One side of a robot's head. It bears the idle end of the tilting camera cradle and, to the rear, half of an emergency stop.

- Datum: the tilt axis; sizes run to the rear and down.
- Bearing on the axis: 13 mm outside, 5 mm wide, with a 15 x 1 mm flange.
- Column post: two M6 bolts, at 29.5 / 115.9 mm and 43.2 / 78.3 mm.
- Stop's plate: two M4 screws, at 210 / 24 mm and 250 / 24 mm.
- The cradle tilts from 40 degrees forward of upright to 25 back. Its lug, 8 mm wide on a 24 mm radius and 30 degrees long between its end centres, is centred straight above the axis when the cradle is upright. It must be stopped 1 degree beyond each end. The servo stalls at 2 N m.
- Loads: 100 N down, up to 280 mm to the rear.
- Room: 44 mm ahead of the axis and above it; from 100 mm behind it, only from axis level to 70 mm below.
- 20 a year.

Everything lies in one plane, so a flat plate carries it all: 4.76 mm 6061-T6, laser cut. Only the bearing's seat needs more accuracy. It is drilled and reamed to 12.99 mm for a light press, and the bearing's flange stops it.

The end stop costs no extra part. An arc slot, 9.5 mm wide on the 24 mm radius, lets the lug run and catches it 1 degree past each end. At stall the lug pushes with 2 / 0.024 = 83 N. The plate's round end has a 36 mm radius, which leaves 7 mm outside the slot and stays 8 mm inside the room.

The rear arm is 29 mm high. Its root is 115 mm behind the axis, so 100 N acts on a 165 mm lever: 16.5 N m over 667 mm³ gives 25 MPa.

Bolt holes are 6.6 and 4.5 mm. The plate is tumbled, which takes off the burrs, and anodised. The bearing's seat is reamed after that, as the anodic layer would narrow it by about 0.01 mm.

The model, in OpenSCAD:

```openscad
// Bearing yoke. y runs to the rear and z up; the tilt axis lies at y = -35, z = 965.

$fn = 96;

SIDES = [1, -1];
PLATE = 4.76;
CLEAR_4 = 4.5;
CLEAR_6 = 6.6;
WAIST_Z = 290;
// the column post leans back by LEAN degrees; its middle line passes y = SEAM_Y at z = WAIST_Z
LEAN = 20;
SEAM_Y = -209;
TILT_Y = -35;
TILT_Z = 965;
DOME_Y = 195;
CRADLE_LEAN = 20;
// the tilt's end stop
STOP_LUG_R = 24;
STOP_LUG_W = 8;
STOP_LUG_ARC = 30;
TILT_RANGE = [-20, 45];
TILT_OVERRUN = 1;
YOKE_R = 36;
YOKE_KNEE = [-57, 915];
YOKE_END_Y = 226;
YOKE_ARM = [928, 957];
YOKE_FILLET = 5;
TILT_SEAT_D = 12.99;
STOP_SCREWS = [for (side = SIDES) [DOME_Y + side * 20, 941]];
PROFILE = 30;
POST_TOP = 650;
YOKE_BOLTS = [595, 635];
RIBS = [130, 380, 600];
BAR_W = 30;

// y and z of a point given behind the column post's middle line and along it.
function leaning(behind, along) = [
    SEAM_Y + along * sin(LEAN) + behind * cos(LEAN),
    WAIST_Z + along * cos(LEAN) - behind * sin(LEAN)
];

function polar(r, angle) = r * [cos(angle), sin(angle)];

// Slot of the given width along an arc about the origin, with round ends.
module slot_arc(r, start, end, width) {
    steps = 48;
    polygon(concat(
        [for (i = [0:steps]) polar(r + width / 2, start + (end - start) * i / steps)],
        [for (i = [1:steps - 1]) polar(r, end) + polar(width / 2, end + 180 * i / steps)],
        [for (i = [0:steps]) polar(r - width / 2, end + (start - end) * i / steps)],
        [for (i = [1:steps - 1]) polar(r, start) + polar(width / 2, start + 180 + 180 * i / steps)]
    ));
}

// Rounds the outer and inner corners of a profile.
module rounded(r) {
    offset(r = -r) offset(delta = r)
        offset(r = r) offset(delta = -r)
            children();
}

module yoke_outline() {
    edge = PROFILE / 2 - 1;
    low = YOKE_BOLTS[0] - 15;
    rounded(YOKE_FILLET)
        polygon([
            [TILT_Y - YOKE_R + 2, TILT_Z - 5],
            YOKE_KNEE,
            leaning(-edge, RIBS[2] + BAR_W),
            leaning(-edge, low),
            leaning(edge, low),
            leaning(edge, POST_TOP + 8),
            [80, YOKE_ARM[0]],
            [YOKE_END_Y, YOKE_ARM[0]],
            [YOKE_END_Y, YOKE_ARM[1]],
            [TILT_Y, YOKE_ARM[1]]
        ]);
    translate([TILT_Y, TILT_Z])
        circle(r = YOKE_R);
}

// A side plate of the head, in the column's side view, from x = 0.
// The children are cut out about the tilt axis.
module yoke_plate() {
    rotate([90, 0, 90])
        linear_extrude(height = PLATE)
            difference() {
                yoke_outline();
                for (along = YOKE_BOLTS)
                    translate(leaning(0, along))
                        circle(d = CLEAR_6);
                for (screw = STOP_SCREWS)
                    translate(screw)
                        circle(d = CLEAR_4);
                translate([TILT_Y, TILT_Z])
                    children();
            }
}

module bearing_yoke() {
    width = STOP_LUG_W + 1.5;
    beyond = TILT_OVERRUN + STOP_LUG_ARC / 2
        - (width - STOP_LUG_W) / 2 / STOP_LUG_R * 180 / PI;
    yoke_plate() {
        union() {
            circle(d = TILT_SEAT_D);
            slot_arc(
                STOP_LUG_R,
                90 + CRADLE_LEAN - TILT_RANGE[1] - beyond,
                90 + CRADLE_LEAN - TILT_RANGE[0] + beyond,
                width
            );
        }
    }
}

bearing_yoke();
```
